- Outboard wheel bearing of a doll's pram that also guides the wheel's release tab.
- Datum: the floor of the hub's outer flange, and the axle's centre line. Heights run outward.
- Hub: 12 mm bore through the floor and on inward, at least 8 mm deep. Fixed axle: 8 mm.
- Tab: flat steel, 12 x 1.2 mm, its middle at height 10.5 mm. It crosses the axle and slides 2 mm.
- A coil spring of 4 mm outside lies in the tab's plane, from 6.5 mm off the axle to a seat at 15 mm. It pushes with 6 to 10 N and is put in from outside, after the tab.
- Spoke heads stand up to height 6 mm, outside radius 16.5. The flange's rim, 37 mm inside, stands round them to height 8 mm.
- A cap covers all: 39 mm bore, 32 mm dome radius, crown at height 19.5 mm, inner corner rounded 3 mm.
- Up to 100 N on the wheel; wet, unoiled.
- Needed: 8,000 a year.

One piece that bears, guides and seats a spring is a moulding, and acetal slides on steel without oil.

The seat is 12.1 mm, pressed 7 mm into the hub behind a tapered lead. A neck of about 14 mm rests on the floor and carries the head at height 7.2 mm, over the spoke heads. The head is 15.6 mm wide and reaches 16.5 mm on the spring's side but only 9 on the other, which fits under the cap.

The tab's way is 12.3 x 1.5 mm, formed by a slide in the mould. The slide also leaves a trough under the tab for half the spring. A pocket open to the outside lets the spring drop in, and the 1.5 mm wall at its end is the seat.

The bore is 8.3 mm in the head and widens to 8.6 at the inner end, so the core draws out.

The part in FreeCAD (millimetres):

```python
"""Latch bush. The outer bush, whose head guides the release tab and seats its spring.

z = 0 is the hub's middle and z points outward; the flange's floor, the datum for heights, is at z = 15.
"""

from math import radians, tan
import FreeCAD as App
import Part
from FreeCAD import Vector

BARREL_L = 28
FLANGE_T = 1
BUSH_BORE, BUSH_FIT, BUSH_L, BUSH_SEAT, BUSH_DRAFT = 8.3, 12.1, 8, 7, 0.6
TAB_Z = 25.5
TAB_T = 1.2
TAB_W = 12
LATCH_BOTTOM, LATCH_TOP, LATCH_TAIL, LATCH_NOSE = 22.2, 27.8, -9, 16.5
POCKET_FROM = 6.5
POCKET_TO = 15
TAB_SPRING_D = 4


def tab_tunnel(tail=LATCH_TAIL - 1):
    """The tab's way through the latch bush, with a trough for its spring."""
    trough_h = TAB_SPRING_D / 2 + 0.1
    way_w, way_h = TAB_W + 0.3, TAB_T + 0.3
    way = Part.makeBox(
        LATCH_NOSE + 1 - tail, way_w, way_h, Vector(tail, -way_w / 2, TAB_Z - way_h / 2)
    )
    trough_w = TAB_SPRING_D + 0.3
    trough = Part.makeBox(
        POCKET_TO - tail, trough_w, trough_h, Vector(tail, -trough_w / 2, TAB_Z - trough_h)
    )
    return way.fuse(trough)


def revolved(points):
    """A solid turned about z from (radius, z) points."""
    outline = [Vector(r, 0, z) for r, z in points]
    face = Part.Face(Part.makePolygon(outline + outline[:1]))
    return face.revolve(Vector(0, 0, 0), Vector(0, 0, 1), 360)


def rounded_rect(x_min, x_max, y, z, r):
    """A rounded rectangle at height z, given by the centres of its corner arcs."""
    corners = [(x_max, y, 0), (x_min, y, 90), (x_min, -y, 180), (x_max, -y, 270)]
    arcs = [
        Part.Arc(Part.Circle(Vector(cx, cy, z), Vector(0, 0, 1), r), radians(a), radians(a + 90))
        for cx, cy, a in corners
    ]
    edges = []
    for arc, following in zip(arcs, arcs[1:] + arcs[:1]):
        edges.append(arc.toShape())
        edges.append(Part.LineSegment(arc.EndPoint, following.StartPoint).toShape())
    return Part.Wire(edges)


floor = BARREL_L / 2 + FLANGE_T
lead_in = BUSH_L - BUSH_SEAT

body = revolved([
    (0, floor - BUSH_L),
    (BUSH_FIT / 2 - lead_in * tan(radians(20)), floor - BUSH_L),
    (BUSH_FIT / 2, floor - BUSH_SEAT),
    (BUSH_FIT / 2, floor),
    (6.8, floor),
    (7, LATCH_BOTTOM),
    (0, LATCH_BOTTOM),
])

# The sides lean in by 1 degree, and the corner radius shrinks with them
head_r = 1.5
head_core = (LATCH_TAIL + head_r, LATCH_NOSE - head_r, (TAB_W + 3.6) / 2 - head_r)
head_top_r = head_r - (LATCH_TOP - LATCH_BOTTOM) * tan(radians(1))
head = Part.makeLoft([
    rounded_rect(*head_core, LATCH_BOTTOM, head_r),
    rounded_rect(*head_core, LATCH_TOP, head_top_r),
], True, True)

# The bore widens downwards from the head by the draft
bore = revolved([
    (0, 0),
    (BUSH_BORE / 2 + LATCH_BOTTOM * tan(radians(BUSH_DRAFT)), 0),
    (BUSH_BORE / 2, LATCH_BOTTOM),
    (BUSH_BORE / 2, LATCH_TOP + 1),
    (0, LATCH_TOP + 1),
])

# The pocket starts inside the tunnel and widens upwards by 1 degree from TAB_Z
pocket_core = (POCKET_FROM - 0.5, POCKET_TO, (TAB_SPRING_D + 0.3) / 2)
pocket = Part.makeLoft([
    rounded_rect(*pocket_core, TAB_Z + rise, rise * tan(radians(1)))
    for rise in (TAB_T / 2, 6)
], True, True)

result = body.fuse(head).cut(bore).cut(tab_tunnel()).cut(pocket).removeSplitter()
Part.show(result)
```
